Please design the fixed part of one tail surface for a survey drone. It plugs on at the root and carries a hinged flap behind.

In the panel's plane, y runs outward from the root joint and x aft, in mm. A root rib takes the first 12. From it a release-button housing stands out to y = 20, between x = 61 and 95, over the full thickness. Two 5 mm carbon spars run outward from the rib: at x = 40 to y = 105, and at x = 135 to y = 245. The flap's hinge line goes from (171, −3) to (200, 325), with tape on the lower face; it swings 28° up and 20° down, and from 2 above the tape its nose leans back 33°. The rib's section is symmetric, about 230 in chord with the flap, with its nose at x = −0.7. It is an 8.8 per cent aerofoil, thickened progressively toward a trailing edge of 3.3, so it measures about 22 at its thickest.

Total span up to 400. Air load 12 N near mid-span. Transport knocks are likely. 600 a year.

At 12 N the spars carry the bending, and the panel only has to hold its shape and survive the car boot. Moulded bead foam does both.

I keep the rib's symmetric section and sweep the leading edge back to a rounded tip at y = 366. Beyond the flap's outer end at 325 the panel runs to full chord, so the tip guards the flap.

Ahead of the rear spar the panel is hollow with a 4 mm skin. The hollow is open at the root and narrows outward, so one core pulls out there and the rib closes it. A foam sleeve and a web hold the front spar; the rear one lies in solid foam, which also backs the hinge. Both holes are 5.1 mm, for a thin bond line.

The hinge face is square and stands 0.6 mm ahead of the hinge line. The flap's nose leans back 33°, so the flap can turn its 28° up. A notch 34.4 mm wide clears the button's housing.

The model, in CadQuery:

```python
"""Tail panel right."""

import math
import cadquery as cq

GLUE = 0.05  # bond line
SKIN = 4
TAIL_FOIL = 0.088
BLUNT = 3.3  # trailing edges of foam
HINGE_GAP = 0.6
TAIL = [(-3, -3, 229), (150, 36, 232), (288, 71, 235), (322, 90, 236), (343, 122, 236), (355, 158, 235), (362, 188, 233), (366, 210, 227)]
RUDDER = ((171, -3), (200, 325))
TAIL_RIB = 12
TAIL_SPARS = [(40, 140), (135, 280)]
TAIL_SPAR = 5
TAIL_SOCKET = 35
STUD_X = 78
HOUSING = (17, 11.2)
CAP_Y = 20


def slab(x0, x1, y0, y1, z0, z1):
    return cq.Workplane("XY", origin=(x0, y0, z0)).box(x1 - x0, y1 - y0, z1 - z0, centered=False)


def pin(x, y0, y1, d):
    """A cylinder along y, from y0 to y1."""
    return cq.Workplane("XZ", origin=(x, y0, 0)).circle(d / 2).extrude(y0 - y1)


def between(rows, x):
    """The row at x, on curves that pass through the given rows and never overshoot them."""
    rates = [[(v - u) / (b[0] - a[0]) for u, v in zip(a, b)] for a, b in zip(rows, rows[1:])]
    slopes = [rates[0], *([2 * p * q / (p + q) if p * q > 0 else 0 for p, q in zip(a, b)] for a, b in zip(rates, rates[1:])), rates[-1]]
    k = min(max(sum(r[0] <= x for r in rows) - 1, 0), len(rows) - 2)
    h = rows[k + 1][0] - rows[k][0]
    t = (x - rows[k][0]) / h
    return [(1 + 2 * t) * (1 - t) ** 2 * a + t * (1 - t) ** 2 * h * p + t * t * (3 - 2 * t) * b + t * t * (t - 1) * h * q
            for a, b, p, q in zip(rows[k], rows[k + 1], slopes[k], slopes[k + 1])]


def even(rows, count):
    """Rows at even steps along the outline: a loft through uneven sections bulges."""
    run = [0]
    for a, b in zip(rows, rows[1:]):
        run.append(run[-1] + math.hypot(b[0] - a[0], max(abs(v - u) for u, v in zip(a[1:4], b[1:4]))))
    ruled = [(s, *r) for s, r in zip(run, rows)]
    return [between(ruled, run[-1] * k / (count - 1))[1:] for k in range(count)]


def foil_height(chord, share, side):
    """Height over the chord line of a symmetric four-digit aerofoil's upper (side 1) or lower (-1) face."""
    half = 5 * TAIL_FOIL * (0.2969 * math.sqrt(share) - 0.126 * share - 0.3516 * share ** 2 + 0.2843 * share ** 3 - 0.1036 * share ** 4)
    return side * (chord * half + BLUNT / 2 * math.sqrt(share))


def foil_wire(y, lead, trail):
    """An aerofoil across y, with a square trailing edge."""
    chord, steps = trail - lead, 12
    points = []
    for k in range(-steps, steps + 1):
        share = (k / steps) ** 2
        points.append(cq.Vector(lead + chord * share, y, foil_height(chord, share, math.copysign(1, k))))
    return cq.Wire.assembleEdges([
        cq.Edge.makeSpline(points, parameters=list(range(len(points)))),
        cq.Edge.makeLine(points[-1], points[0]),
    ])


def tail_z(x, y, side):
    _, lead, trail = between(TAIL, y)
    return foil_height(trail - lead, (x - lead) / (trail - lead), side)


def tail_skin():
    return cq.Workplane(obj=cq.Solid.makeLoft([foil_wire(*row) for row in even(TAIL, 26)]))


def tail_cell():
    """The hollow of the panel, with a sleeve and a web for the front spar. It only narrows from the first station on, so its core draws out"""
    stations = (-10, 150, 280)
    end = TAIL_SPARS[1][0] - 6
    wires = []
    for k, y in enumerate(stations):
        start = between(TAIL, y)[1] + 11
        xs = [start + (end - 0.2 * k - start) * (n / 6) ** 1.5 for n in range(7)]
        top, bottom = (
            [cq.Vector(x, y, side * (min(side * tail_z(x, v, side) for v in stations[:k + 1]) - SKIN - 0.1 * k)) for x in xs]
            for side in (1, -1)
        )
        wires.append(cq.Wire.assembleEdges([
            cq.Edge.makeSpline(top),
            cq.Edge.makeLine(top[-1], bottom[-1]),
            cq.Edge.makeSpline(bottom[::-1]),
            cq.Edge.makeLine(bottom[0], top[0]),
        ]))
    x = TAIL_SPARS[0][0]
    return (
        cq.Workplane(obj=cq.Solid.makeLoft(wires, True))
        .cut(slab(x - SKIN / 2, x + SKIN / 2, -50, 1100, -50, 50))
        .cut(pin(x, -50, 1100, TAIL_SPAR + 7))
    )


def flap_bay(ends, y0, y1):
    """The notch for a control surface, from just ahead of its hinge."""
    (xa, ya), (xb, yb) = ends
    x0, x1 = (xa + (xb - xa) * (y - ya) / (yb - ya) - HINGE_GAP for y in (y0, y1))
    return cq.Workplane("XY").polyline([(x0, y0), (320, y0), (320, y1), (x1, y1)]).close().extrude(60, both=True)


def make_tail_panel_right():
    panel = (
        tail_skin()
        .cut(flap_bay(RUDDER, -10, RUDDER[1][1]))
        .cut(slab(-20, 200, -20, TAIL_RIB + GLUE, -30, 30))
        .cut(slab(STUD_X - HOUSING[0] - 0.2, STUD_X + HOUSING[0] + 0.2, 0, CAP_Y + 0.2, -30, 30))
    )
    for x, length in TAIL_SPARS:
        panel = panel.cut(pin(x, -20, length - TAIL_SOCKET + 1, TAIL_SPAR + 2 * GLUE))
    return panel.cut(tail_cell())


result = make_tail_panel_right()
```
